The output hub joins a rover's wheel to the gearbox inside its rim. Heights count outward from the wheel bearing's outer face.

- Bearing: inner ring bore 55, from -15 to 0, with eight M5 threads right through it on a 65 circle. The fixed outer ring begins at 86 across and is level with it.
- Gearbox: four pins, 10 across, on a 34 circle, reaching to -2.5.
- Shaft seal 90 × 110 × 8, from 2 to 10.
- Wheel plate: seats at 18, 17 thick, bore 40 and 14.5 deep, eight 9 mm holes on a 70 circle. One person must be able to hang the wheel before starting its screws.
- Torque 300 N m peak. Side force 1,570 N at the tyre's tread, 254 from the axis.
- Grease stays in; grit and water stay out.
- Eight a year.

The hub takes torque from the pins and 1,570 × 0.254 = 400 N m of tilt from the tyre. I turn it in one piece from 42CrMo4, because the seal's lip runs directly on it. It is nickel-plated against rust, with the fits masked.

A 14 mm spigot centres it in the bearing. The first millimetre of the flange is only 82 mm across, so that the 90 mm seal track does not rub on the fixed outer ring.

Each pin carries 300 / (4 × 0.017) = 4.4 kN, about 46 MPa in its reamed hole. These holes are blind, which keeps the grease in. The M5 threads run right through the bearing's inner ring, so their screws go in with thread lock, which seals them.

The M5 screws to the bearing are sunk 6 mm, so the wheel plate lies flat. The M8 threads stand halfway between them and are blind too, with 5.5 mm of metal left below. A pilot 40 mm across and 14 mm long carries the wheel while its screws are started.

CAD program (build123d, mm):

```python
"""Output hub. z runs outward, and the wheel bearing's outer face lies at z = 8."""

import math
from build123d import *

LEAD_IN = 0.5
PITCH = {3: 0.5, 4: 0.7, 5: 0.8, 6: 1, 8: 1.25, 10: 1.5, 12: 1.75, 16: 2}
CLEAR = {3: 3.4, 4: 4.5, 5: 5.5, 6: 6.6, 8: 9, 10: 11}
SINK = {3: 6.5, 4: 8.2, 5: 9.8, 6: 11.2, 8: 14.5, 10: 17.5}
HUB_Z = 26
PILOT_L = 14
HUB_PCD = 70
HUB_PILOT = 40
BEARING_Z = -7
BEARING_BORE, BEARING_W, BEARING_PCD = 55, 15, 65  # bolted crossed roller bearing 55 x 120 x 15
DRIVE_PIN_PCD = 34
DRIVE_PIN_D = 10
SEAL_BORE = 90
OUTPUT_HUB = [(0, -6), (BEARING_BORE - 0.02, -6, LEAD_IN), (BEARING_BORE - 0.02, BEARING_Z + BEARING_W), (82, BEARING_Z + BEARING_W), (82, 9), (SEAL_BORE, 9, 1), (SEAL_BORE, HUB_Z, 1), (HUB_PILOT - 0.04, HUB_Z), (HUB_PILOT - 0.04, HUB_Z + PILOT_L, 1), (0, HUB_Z + PILOT_L)]
OVER = Rot(180, 0, 0)


def polar(r, angle):
    return r * math.cos(math.radians(angle)), r * math.sin(math.radians(angle))


def spots(points, z, below=False):
    return [Pos(x, y, z) * (OVER if below else Pos()) for x, y in points]


def ring(pcd, angles, z, below=False, start=0):
    """Places on a bolt circle: so many evenly spaced, or at the angles given."""
    angles = [start + 360 * k / angles for k in range(angles)] if isinstance(angles, int) else angles
    return spots([polar(pcd / 2, a) for a in angles], z, below)


def bevelled(outline):
    """An outline of diameters as (radius, z) points, with its chamfers cut."""
    corners, points = [Vector(c[0] / 2, c[1]) for c in outline], []
    for k, c in enumerate(outline):
        here = corners[k]
        near = [here + (other - here).normalized() * c[2] for other in (corners[k - 1], corners[(k + 1) % len(corners)])] if len(c) > 2 else [here]
        points += [(p.X, p.Y) for p in near]
    return points


def turned(outline):
    with BuildPart() as part:
        with BuildSketch(Plane.XZ):
            Polygon(*bevelled(outline), align=None)
        revolve(axis=Axis.Z)
    return part.part


def seat(d, depth):
    """A fitted bore with its lead-in."""
    return turned([(0, 0), (d + 2 * LEAD_IN, 0), (d, -LEAD_IN), (d, -depth), (0, -depth)])


def stepped(d, depth, core, beyond):
    return turned([(0, 0), (d, 0), (d, -depth), (core, -depth), (core, -depth - beyond), (0, -depth - beyond)])


def tap_drill(d):
    return round(d - PITCH[d] + 0.01, 1)


def tapped(d, depth, run_out=2):
    """A blind thread, with the tap drill running on so many pitches beyond it."""
    return stepped(d, depth, tap_drill(d), run_out * PITCH[d])


def reamed(d, depth):
    return stepped(d, depth, d - 0.2, 0.6)


def sunk(d, depth, above):
    """A clearance hole below a screw's seat, and the counterbore above it."""
    return turned([(0, above), (SINK[d], above), (SINK[d], 0), (CLEAR[d], 0), (CLEAR[d], -depth), (0, -depth)])


def cut(tool, places):
    with Locations(*places):
        add(tool, mode=Mode.SUBTRACT)


with BuildPart() as hub:
    add(turned(OUTPUT_HUB))
    cut(tapped(8, 10), ring(HUB_PCD, 8, HUB_Z, start=22.5))
    cut(sunk(5, 12, 6), ring(BEARING_PCD, 8, HUB_Z - 6))
    for tool in (reamed(DRIVE_PIN_D, 13), seat(DRIVE_PIN_D, 1)):
        cut(tool, ring(DRIVE_PIN_PCD, 4, -6, below=True))

result = hub.part
```
